This pulley drives a carriage along a fixed AT10 belt, 50 mm wide, and must advance it 240 mm a turn. It transmits 98 N m from rest and 62 N m at 1,250 rpm, with 6.2 kN of radial load, on two 40 x 62 x 12 ball bearings whose inner rings (46 outside) start 30 mm each side of its middle. A 22 mm shaft with a 6 mm key enters from either end; the walls beside the belt stand 56 apart, a fixed part below leaves a radius of 38.3, other rollers guide the belt sideways, and 200 pulleys are needed a year.

An advance of 240 mm at 10 mm pitch means 24 teeth and a pitch radius of 38.2. The outside radius is 37.3, which leaves 1 mm below.

The key settles the material. 98 N m at 11 mm radius is 8,900 N, and the 6 mm high key stands 2.5 mm out of its shaft, so on 30 mm of key length the keyway's flank sees 8,900/(30 x 2.5) = 119 MPa, repeated at every reversal. C45 takes that and also holds a tight bearing seat.

The body is turned from bar. The grooves are milled one by one by indexing, which needs no special hob at 200 a year. They are 2.35 deep, so the belt stands on its tooth tips and its lands clear the crests by 0.15 mm. The toothed part is 52 wide and has no flanges.

Shoulders of 45 mm stop the inner rings without touching the outer ones. Both 40 mm seats are ground in one holding, so they run true to each other. The keyway is broached through the full 88 mm and serves either side.

CAD program (CadQuery, mm):

```python
"""Pulley."""

from math import hypot, pi, radians, tan
import cadquery as cq

LEAD_IN = 0.5


def mirrored(half):
    """A closed outline from its right half."""
    return half + [(-x, y) for x, y in reversed(half) if x]


BELT_PITCH = 10
CORD_OVER_LAND = 0.77
TOOTH_H = 2.5
TOOTH_FLANK = 25
PULLEY_TEETH = 24  # 240 mm a turn
PITCH_R = PULLEY_TEETH * BELT_PITCH / (2 * pi)
LAND_R = PITCH_R - CORD_OVER_LAND
GROOVE_R = LAND_R - TOOTH_H  # an AT belt stands on the tips of its teeth, and its lands clear the pulley's crests
GROOVE_H, GROOVE_ROOT, ROOT_R, TIP_R = 2.35, 5.1, 0.5, 1  # AT10 groove, narrowed to 0.1 of backlash
PULLEY_R = GROOVE_R + GROOVE_H
PULLEY_W = 52
HUB_L, HUB_BORE, SHOULDER_D, SHOULDER_L = 88, 22, 45, 60
KEY_W, KEY_TO = 6, 13.8  # DIN 6885 keyway for the 22 mm stub shaft of the drive coupling
PULLEY_BEARING = (40, 46, 62, 12)  # 6908: bore, inner ring, outside, width
HUB_D = PULLEY_BEARING[0] + 0.015


def tooth(tip, height, flank):
    """Outline of a belt tooth or its groove: the tip on y = 0, widening upward."""
    return mirrored([(tip / 2, 0), (tip / 2 + height * tan(radians(flank)), height)])


def axis_distance(edge):
    """Distance of an edge's centre from the z axis."""
    return hypot(edge.Center().x, edge.Center().y)


def toothed_rim():
    # the cutter runs out past the crests
    groove = (
        cq.Workplane("XY")
        .polyline(tooth(GROOVE_ROOT, TOOTH_H, TOOTH_FLANK))
        .close()
        .extrude(PULLEY_W / 2, both=True)
        .rotate((0, 0, 0), (0, 0, 1), -90)
        .val()
    )
    grooves = (
        cq.Workplane("XY")
        .polarArray(GROOVE_R, 0, 360, PULLEY_TEETH)
        .eachpoint(lambda loc: groove.moved(loc))
    )
    return (
        cq.Workplane("XY")
        .cylinder(PULLEY_W, PULLEY_R)
        .cut(grooves)
        .edges("|Z")
        .filter(lambda e: axis_distance(e) < PULLEY_R - GROOVE_H / 2)
        .fillet(ROOT_R)
        .edges("|Z")
        .filter(lambda e: axis_distance(e) > PULLEY_R - 1e-3)
        .fillet(TIP_R)
    )


pulley = (
    toothed_rim()
    .union(cq.Workplane("XY").cylinder(SHOULDER_L, SHOULDER_D / 2))
    .union(cq.Workplane("XY").cylinder(HUB_L, HUB_D / 2))
    .cut(cq.Workplane("XY").cylinder(HUB_L, HUB_BORE / 2))  # H7
    .faces("<Z or >Z")
    .edges()
    .chamfer(LEAD_IN)
    .cut(cq.Workplane("XY").box(KEY_TO, KEY_W, HUB_L, centered=(False, True, True)))
)

result = pulley
```
